On each side of a driverless truck, a long red key works an emergency stop switch when someone hits it anywhere. This part holds the switch and the hinge of the key's flap. Two a truck, 120 a year.

Datum: the point on the deck frame's top face below the switch's axis, in the switch's mounting plane.
- Frame: two M6 threads, 45 mm each side and 36 mm inward
- Switch: axis 64 mm up, pointing outward; it needs a 22.3 mm hole in a sheet of 1 to 6 mm, with a nut behind
- Flap: its side walls' inner faces are 68.5 mm each side. It hinges on M4 screws 9 mm outward and 20 mm up.
- After 8 mm of travel the key's two bosses land on the part, 28 mm each side and 80 mm up. A blow is 300 N.
- The deck is 120 mm above the frame.

Indoor use.

Switch, hinge and end stop must keep their places to one another, so one piece carries all three. I laser-cut it from 3.04 mm DC01 sheet and bend it.

A base leg, 52 mm deep, has two 6.6 mm holes for the frame. The upright leg is 112 mm wide and 88 mm high, with the switch's 22.3 mm hole at 64 mm. It reaches above the bosses, so a blow ends on steel and not in the switch.

Low on the upright, a 12 mm strip runs out past both sides and is folded outward into two ears. Their outer faces are 136 mm apart, 0.5 mm inside the flap at each side, and each has an M4 thread for the hinge screw.

300 N at 80 mm bends the foot of the upright at about 139 MPa. That is close to the lowest yield of DC01, so the blow is to be tested. The part is symmetrical and fits both sides.

The model, in build123d:

```python
"""Stop bracket."""

from build123d import *

T3 = 3.04
CLEAR = {3: 3.4, 4: 4.5, 5: 5.5, 6: 6.6, 8: 9, 10: 11, 12: 13.5, 16: 17.5, 20: 22}  # ISO 273 medium
UP = (0, 0, 1)
FORE = (1, 0, 0)
LEFT = (0, 1, 0)
RIGHT = (0, -1, 0)
SIDES = (1, -1)  # left, right
STOP_H = 64
STOP_SCREWS = [(a * 45, -36) for a in SIDES]
FLAP_HALF = 68
FLAP_PIVOT = (9, 20)


def outline(*corners):
    """A sketch through corners (u, v), or (u, v, radius) where one is rounded."""
    with BuildSketch() as sketch:
        Polygon(*[c[:2] for c in corners], align=None)
        for u, v, radius in (c for c in corners if len(c) == 3):
            fillet(sketch.vertices().sort_by_distance((u, v, 0))[0], radius)
    return sketch.sketch


def folded(t, *corners):
    """The section of a bent sheet: one face runs through the corners (u, v, inner radius), the metal lies to its left."""
    points = [Vector(*c[:2]) for c in corners]
    ways = [(b - a).normalized() for a, b in zip(points, points[1:])]
    near, far = [], []
    for corner, p, a, b in zip(corners, points, [ways[0], *ways], [*ways, ways[-1]]):
        q = p + Vector(-a.Y - b.Y, a.X + b.X) * (t / (1 + a.dot(b)))
        left = a.cross(b).Z > 0
        near.append((p.X, p.Y, *[r + t * left for r in corner[2:]]))
        far.append((q.X, q.Y, *[r + t * (not left) for r in corner[2:]]))
    return outline(*near, *far[::-1])


def facing(at, way, across=None):
    """A place whose z axis points that way."""
    return Plane(at, x_dir=across or (LEFT if abs(way[0]) > 0.9 else FORE), z_dir=way).location


def level(points, z):
    return [(x, y, z) for x, y in points]


def bosses(points, d, length, way=UP, mode=Mode.ADD):
    """Feature: round bosses that start at the points."""
    with Locations(*[facing(p, way) for p in points]):
        Cylinder(d / 2, length, align=(Align.CENTER, Align.CENTER, Align.MIN), mode=mode)


def holes(points, d, depth, way=UP):
    """Feature: holes that start at the points and run that way."""
    bosses(points, d, depth, way, Mode.SUBTRACT)


y, z = FLAP_PIVOT
with BuildPart() as bracket:
    extrude(Plane.YZ * folded(T3, (-52, 0), (0, 0, 3), (0, STOP_H + 24)), FLAP_HALF - 12, both=True)
    extrude(Pos(0, 0, z) * folded(T3, (-FLAP_HALF, y + 6), (-FLAP_HALF, -T3, 3), (FLAP_HALF, -T3, 3), (FLAP_HALF, y + 6)), 6, both=True)
    holes([(0, 0, STOP_H)], 22.3, T3, RIGHT)  # IEC 60947-5-1
    holes(level(STOP_SCREWS, 0), CLEAR[6], T3)
    holes([(-FLAP_HALF, y, z)], 4, 2 * FLAP_HALF, FORE)

result = bracket.part
```
